- Job: gives a wall post of a glass-sealing machine a firm, removable seat on the machine's base.
- Below: a closed steel box tube, 120 mm wide with a 5 mm wall. Nobody can reach inside it.
- Above: the post's foot plate, 12 mm thick, with four 13.5 mm holes at 250 mm along the tube and 64 mm across, centred on it. M12 x 25 screws go in from above.
- Load from the post: about 5 kN down and 300 N m along the tube.
- Indoors, 10 to 40 °C, dusty.
- 1400 a year.

The tube's 5 mm wall is too thin to hold M12 threads, and a nut can't be put inside. So the pad brings its own threads: a plain S235 plate that can be welded to the tube, laser-cut, then drilled and tapped in a jig so that every post fits every base.

The screws pass 12 mm of foot plate and reach 13 mm further. At 15 mm thick, the pad gives them more than one diameter of thread and they stop 2 mm short of the tube. The 300 N m over 250 mm pulls only 1.2 kN on a pair of screws.

The outline is 290 x 106 mm. That leaves 20 mm from the threads' axes to each end. At the sides the pad stops where the tube's corners begin to round, which leaves a groove for the weld. Corners are rounded to 8 mm, and paint protects it.

The part in build123d (millimetres):

```python
"""Post pad."""

from collections import namedtuple
from build123d import *

X, Y, Z = Vector(1, 0, 0), Vector(0, 1, 0), Vector(0, 0, 1)
PAD = (290, 106)
PAD_T = 15
PAD_HOLES = (250, 64)


def grid(a, b):
    return [(i * a / 2, j * b / 2) for i in (-1, 1) for j in (-1, 1)]


def on_z(z, points, at=(0, 0)):
    return [(at[0] + a, at[1] + b, z) for a, b in points]


def facing(point, way=Z, x=None):
    """A place whose z points along way."""
    return Location(Plane(Vector(point), x_dir=x or (Y if abs(way.X) > 0.9 else X), z_dir=way))


def pegs(d, points, way, length, mode=Mode.ADD):
    with Locations(*[facing(p, way) for p in points]):
        Cylinder(d / 2, length, align=(Align.CENTER, Align.CENTER, Align.MIN), mode=mode)


Hole = namedtuple("Hole", "kind d at way depth")
HOLES = []  # the hole table of the piece that is being built, for its drilling jig


def holes(d, points, way, depth, kind="plain", bore=None):
    """A hole at a thread's own diameter is that thread."""
    pegs(bore or d, points, way, depth, Mode.SUBTRACT)
    HOLES.extend(Hole(kind, d, Vector(p), way, depth) for p in points)


def prism(outline, plane, length, radius=0, mode=Mode.ADD):
    with BuildSketch(plane) as profile:
        Polygon(*outline, align=None)
        if radius:
            fillet(profile.vertices(), radius)
    extrude(profile.sketch, amount=length, dir=plane.z_dir, mode=mode)


def plate(spans, plane, thickness, radius=4, mode=Mode.ADD):
    """A rectangle with round corners, drawn on plane."""
    (a0, a1), (b0, b1) = [s if isinstance(s, tuple) else (-s / 2, s / 2) for s in spans]
    prism([(a0, b0), (a1, b0), (a1, b1), (a0, b1)], plane, thickness, radius, mode)


def level(z=0):
    return Plane.XY.offset(z)


size = PAD
thickness = PAD_T
d = 12
pattern = grid(*PAD_HOLES)
radius = 8

with BuildPart() as part:
    plate(size, level(), thickness, radius)
    holes(d, on_z(0, pattern), Z, thickness)

result = part.part
```
